We need a quadcopter's skeleton, 300 a year, as light as possible. Datum: the craft's centre, midway between the four rotors, z = 0 at your top face.

Plain 6 mm motor cans push in from above, 36.5 mm out on ±x and ±y. At each, a 2 mm thick leg clicks in from below. Its two prongs, 3.9 to 6.35 mm either side of the motor axis, start at z = −4.8 and end at −0.8. Their 0.5 mm barbs face the motor, backs at −3.7. A plain prong, 12.65 to 14.15 mm from centre, reaches z = 0; a shoulder beside it bears at −2.5.

On the diagonals sit the guard's 8 mm feet at 28.2 mm, with screw pilots at 28.6, and a board with holes on a 25.5 mm square, needing 3.5 mm beneath, with the camera's cradle on top. The nose lies at 225°; there and at both sides, 1.2 × 7 mm tapping screws go down through the cradle's 1.2 mm tabs and the board. A rubber band holds a cell underneath.

Loads: 20 N down on a board corner; 5 N sideways on a foot, 25 mm down.

Blind sockets with side windows, motor holders and board posts all belong in one light piece. Powder-printed PA12 gives that without tooling.

The ribs are 2.5 mm deep, 1.2 mm wide in the forks and ring. Each 5.9 mm bore is relieved towards its lugs, so two lands grip the can and the collar springs. The leg sockets are 2.3 mm wide, with small ribs that scrape down to the leg's 2 mm. Each barb hooks over a 0.9 mm ledge. The inner slot is 2.4 mm long for a 1.5 mm prong, so the leg can shift while it snaps in.

Posts 4.2 mm high carry the board, each on a shelf with a gusset. The guard pads are pocketed to a 0.9 mm skin, with a cleat for the band in each, and the guard's screw heads sink into their undersides.

The skid acts 23.8 mm below the ribs' mid-depth and twists the forks with 5 × 23.8 = 119 N·mm. I estimate 50 MPa there, at the material's limit, so this needs a test.

The part in CadQuery (millimetres):

```python
"""Frame."""

from math import atan2, cos, degrees, hypot, radians, sin, sqrt
import cadquery as cq

MOTOR_DIAGONAL = 73
MOTOR_D = 6
BOARD_SQUARE = 25.5  # hole pattern of a "whoop" flight board
ARM = MOTOR_DIAGONAL / 2
POST_AT = BOARD_SQUARE / sqrt(2)
ARMS, JUNCTIONS = (0, 90, 180, 270), (45, 135, 225, 315)
LEAD_IN = 0.3
WALL = 0.8
PLAY = 0.3  # in a plain sintered opening
LUG_DEPTH, LEDGE_H = 4, 0.9
CATCH = 0.5
SNAP_PLAY = 0.2
RAMP_L = 1.4
SCRAPE_RIB_R = 0.3
SCREW_D = 1.2
PILOT_D = 1
CLEAR_D = SCREW_D + PLAY
RIB_H, SKIN = 2.5, 0.9
FORK_W, FORK_R = 1.2, 55
FORK_START, FORK_END = (38, 3.8), (20.2, 13.9)
FORK_NOTCH_R, FORK_ROOT_R, LUG_NOTCH_R = 2, 2, 1
PAD_CORNER, PAD_CORNER_R, PAD_END = (23.4, 18.7), 0.8, 30.8
PAD_POCKET_AT, PAD_POCKET_L, PAD_POCKET_W, PAD_POCKET_R = 23.8, 4.8, 6.4, 1.5
CLEAT_W, CLEAT_STEM, CLEAT_L = 2, 1.9, 3.4
RING_R, RING_W, RING_CORNER_R = 21, 1.2, 6
CROSS_W = 0.9
BOSS_AT, BOSS_D, BOSS_BLEND = 13, 4.5, 1.2
COLLAR_D, COLLAR_H, COLLAR_BLEND = 8.5, 4.8, 2
BORE_D = MOTOR_D - 0.1  # grips the can
RELIEF_L, RELIEF_W = 6.2, 5.7  # leaves two lands in the bore, so that the collar springs
LUG_L, LUG_W, LUG_CORNER_R = 15.5, 3.9, 0.6
POST_D, POST_H, POST_ROOT_R, POST_CHAMFER = 2.6, 4.2, 0.5, 0.15
SEAT_D, SEAT_REACH, SEAT_ROOT_W = 4, 3, 9.2
SHELF_START, SHELF_END, SHELF_BLEND = (-0.8, 1.7), (-1.8, 5.9), 2.6
GUARD_SCREW_AT = 28.6  # in the middle of each of the guard's junctions
HEAD_POCKET_D, HEAD_POCKET_DEPTH = 2.8, 1.2
LEG_T = 2
PRONG_W = 1.5
HEEL_PRONG_AT = 13.4
LUG_LEDGE_AT, LUG_SOCKET_END = RELIEF_L / 2 + WALL, LUG_L / 2 - WALL


def polar(radius, angle):
    return (radius * cos(radians(angle)), radius * sin(radians(angle)))


def nearest(body, *points):
    """The upright edge that lies nearest to each point."""
    edges = body.edges("|Z").vals()
    return body.newObject(
        [min(edges, key=lambda e: hypot(e.Center().x - x, e.Center().y - y)) for x, y in points]
    )


def on_all_arms(*points):
    """Each point and its mirror image, on all four arms."""
    return [
        polar(hypot(x, y), angle + side * degrees(atan2(y, x)))
        for x, y in points
        for side in (1, -1)
        for angle in ARMS
    ]


def around(part, radius=0, start=0):
    """Four of the part about the frame's axis, each with its +x outward."""
    return (
        cq.Workplane()
        .polarArray(radius, start, 360, 4)
        .eachpoint(lambda loc: part.val().moved(loc))
    )


def socket(width, thickness, depth):
    """An opening for a prong that goes in along +z, with its lead-in."""
    return (
        cq.Workplane()
        .rect(width + 2 * LEAD_IN, thickness + 2 * LEAD_IN)
        .workplane(offset=LEAD_IN)
        .rect(width, thickness)
        .loft(ruled=True)
        .union(cq.Workplane(origin=(0, 0, LEAD_IN)).rect(width, thickness).extrude(depth - LEAD_IN))
    )


def lug_socket():
    """A leg's socket, at +x from the motor's axis. The barb hooks over the ledge, in a window toward the bore; two ribs scrape to the leg's thickness."""
    ribs = (
        cq.Workplane(origin=(0, 0, LEAD_IN))
        .rarray(1, LEG_T + 2 * SCRAPE_RIB_R, 1, 2)
        .circle(SCRAPE_RIB_R)
        .extrude(LUG_DEPTH)
    )
    window = (
        cq.Workplane(origin=(0, 0, LEDGE_H))
        .rect(LUG_LEDGE_AT, LEG_T + PLAY, centered=(False, True))
        .extrude(SNAP_PLAY + RAMP_L)
    )
    return (
        socket(LUG_SOCKET_END - LUG_LEDGE_AT, LEG_T + PLAY, LUG_DEPTH)
        .cut(ribs)
        .translate(((LUG_LEDGE_AT + LUG_SOCKET_END) / 2, 0, 0))
        .union(window)
    )


def quarter():
    """A quarter of the frame: one guard pad with half a forked arm on each side."""
    body = (
        cq.Workplane()
        .moveTo(0, 0)
        .lineTo(FORK_START[0], 0)
        .lineTo(*FORK_START)
        .radiusArc(FORK_END, FORK_R)
        .lineTo(*PAD_CORNER)
        .threePointArc(polar(PAD_END, 45), PAD_CORNER[::-1])
        .lineTo(*FORK_END[::-1])
        .radiusArc(FORK_START[::-1], FORK_R)
        .lineTo(0, FORK_START[0])
        .close()
        .extrude(-RIB_H)
    )
    body = nearest(body, FORK_END, FORK_END[::-1]).fillet(FORK_NOTCH_R)
    return nearest(body, PAD_CORNER, PAD_CORNER[::-1]).fillet(PAD_CORNER_R)


def collar():
    lugs = cq.Workplane().rect(LUG_L, LUG_W).extrude(-COLLAR_H).edges("|Z").fillet(LUG_CORNER_R)
    body = cq.Workplane().circle(COLLAR_D / 2).extrude(-COLLAR_H).union(lugs)
    corners = [(x * COLLAR_D / 2, y * LUG_W / 2) for x in (1, -1) for y in (1, -1)]
    return nearest(body, *corners).fillet(COLLAR_BLEND)


def fork_window():
    """The opening between an arm's two fork ribs, the ring rib and the collar's inner lug."""
    fork = cq.Workplane().moveTo(*FORK_START).radiusArc(FORK_END, FORK_R).val()
    return (
        cq.Workplane()
        .rect(ARM, RING_R, centered=False)
        .extrude(-RIB_H)
        .intersect(cq.Workplane(origin=(ARM, 0, 0)).circle(RING_R).extrude(-RIB_H))
        .cut(collar().translate((ARM, 0, 0)))
        .cut(cq.Workplane(origin=fork.arcCenter().toTuple()).circle(FORK_R + FORK_W).extrude(-RIB_H))
        .edges("|Z").edges(">Y").fillet(FORK_ROOT_R)
        .edges("|Z").edges(">X").fillet(LUG_NOTCH_R)
        .mirror("XZ", union=True)
    )


def centre_windows():
    """The four openings inside the ring ribs, between the cross ribs."""
    # The centres of the corner arcs lie at this distance from the motors' axes
    reach = RING_R + RING_W + RING_CORNER_R
    tip = ARM / sqrt(2) - sqrt(reach**2 - ARM**2 / 2)
    outline = cq.Workplane().moveTo(*polar(tip, -45))
    for angle in ARMS:
        outline = outline.threePointArc(polar(ARM - reach, angle), polar(tip, angle + 45))
    windows = (
        outline.close()
        .offset2D(RING_CORNER_R)
        .extrude(-RIB_H)
        .cut(cq.Workplane().polarArray(BOSS_AT, 0, 360, 4).circle(BOSS_D / 2).extrude(-RIB_H))
        .cut(cq.Workplane().rect(ARM, CROSS_W).extrude(-RIB_H))
        .cut(cq.Workplane().rect(CROSS_W, ARM).extrude(-RIB_H))
    )
    corners = on_all_arms((ARM - RING_R - RING_W, BOSS_D / 2), (BOSS_AT - BOSS_D / 2, CROSS_W / 2))
    return nearest(windows, *corners).fillet(BOSS_BLEND)


def board_post():
    """A stand-off for the board, on a shelf that reaches along +x to the guard pad and blends into the ring ribs.

    The board's motor sockets hang beside it. Its pilot goes right through, so that the screw also seats with no board fitted.
    """
    shelf = (
        cq.Workplane()
        .moveTo(*SHELF_START)
        .lineTo(0, 0)
        .lineTo(SEAT_REACH, 0)
        .lineTo(SEAT_REACH, SEAT_ROOT_W / 2)
        .lineTo(*SHELF_END)
        .radiusArc(SHELF_START, SHELF_BLEND)
        .close()
        .extrude(-SKIN)
        .mirror("XZ", union=True)
        .union(cq.Workplane().circle(SEAT_D / 2).extrude(-SKIN))
    )
    gusset = (
        cq.Workplane("XZ")
        .polyline([(-POST_D / 2, -SKIN), (SEAT_REACH - SKIN, -RIB_H), (SEAT_REACH, -RIB_H), (SEAT_REACH, -SKIN)])
        .close()
        .extrude(POST_D / 2, both=True)
    )
    pilot = cq.Workplane(origin=(0, 0, -RIB_H)).circle(PILOT_D / 2).extrude(RIB_H + POST_H)
    return (
        shelf.union(cq.Workplane().circle(POST_D / 2).extrude(POST_H))
        .edges(cq.selectors.RadiusNthSelector(0)).edges("<Z").fillet(POST_ROOT_R)
        .faces(">Z").edges().chamfer(POST_CHAMFER)
        .union(gusset)
        .cut(pilot)
    )


def cleat():
    """A cleat for the rubber band that holds the owner's cell. It points along +x and lies flush with the frame's underside."""
    underside = cq.Workplane(origin=(0, 0, -RIB_H))
    stem = underside.slot2D(2 * CLEAT_STEM, CLEAT_W).extrude(RIB_H - SKIN)
    hook = cq.Workplane(origin=(0, 0, -RIB_H)).slot2D(2 * CLEAT_L, CLEAT_W).extrude(WALL)
    front = (
        cq.Workplane(origin=(0, 0, -RIB_H))
        .rect(2 * CLEAT_L, 2 * CLEAT_W, centered=(False, True))
        .extrude(RIB_H - SKIN)
    )
    return stem.union(hook).intersect(front)


# Web: fork ribs, ring ribs, cross ribs and the pads for the guard
frame = (
    cq.Workplane()
    .union(around(quarter()))
    .cut(around(fork_window()))
    .cut(centre_windows())
)

# Collars for 6 mm motors; a leg snaps into each pair of lugs
lug_sockets = lug_socket().mirror("YZ", union=True).translate((0, 0, -COLLAR_H))
frame = (
    frame.union(around(collar(), ARM))
    .polarArray(ARM, 0, 360, 4)
    .cskHole(BORE_D, BORE_D + 2 * LEAD_IN, 90)
    .cut(around(lug_sockets, ARM))
    .polarArray(ARM, 0, 360, 4)
    .slot2D(RELIEF_L, RELIEF_W)
    .cutBlind(-COLLAR_H)
)

# The legs' inner prongs pass through the bosses, with room to follow the catch's travel
heel_socket = socket(PRONG_W + 2 * SNAP_PLAY + CATCH, LEG_T + SNAP_PLAY, RIB_H).translate((0, 0, -RIB_H))
frame = frame.cut(around(heel_socket, HEEL_PRONG_AT - CATCH / 2))

# Posts on the flight board's 25.5 mm square; the rear one takes one of the board's own screws
frame = frame.union(around(board_post(), POST_AT, JUNCTIONS[0]))

# Under each pad: a pocket with a cleat, and the seat of a guard screw
pad_pocket = (
    cq.Workplane(origin=(0, 0, -RIB_H))
    .rect(PAD_POCKET_L, PAD_POCKET_W)
    .extrude(RIB_H - SKIN)
    .edges("|Z")
    .fillet(PAD_POCKET_R)
)
frame = (
    frame.cut(around(pad_pocket, PAD_POCKET_AT, JUNCTIONS[0]))
    .union(around(cleat(), PAD_POCKET_AT - PAD_POCKET_L / 2, JUNCTIONS[0]))
    .copyWorkplane(cq.Workplane("YX", origin=(0, 0, -RIB_H)))
    .polarArray(GUARD_SCREW_AT, JUNCTIONS[0], 360, 4)
    .cboreHole(CLEAR_D, HEAD_POCKET_D, HEAD_POCKET_DEPTH, RIB_H)
)

result = frame
```
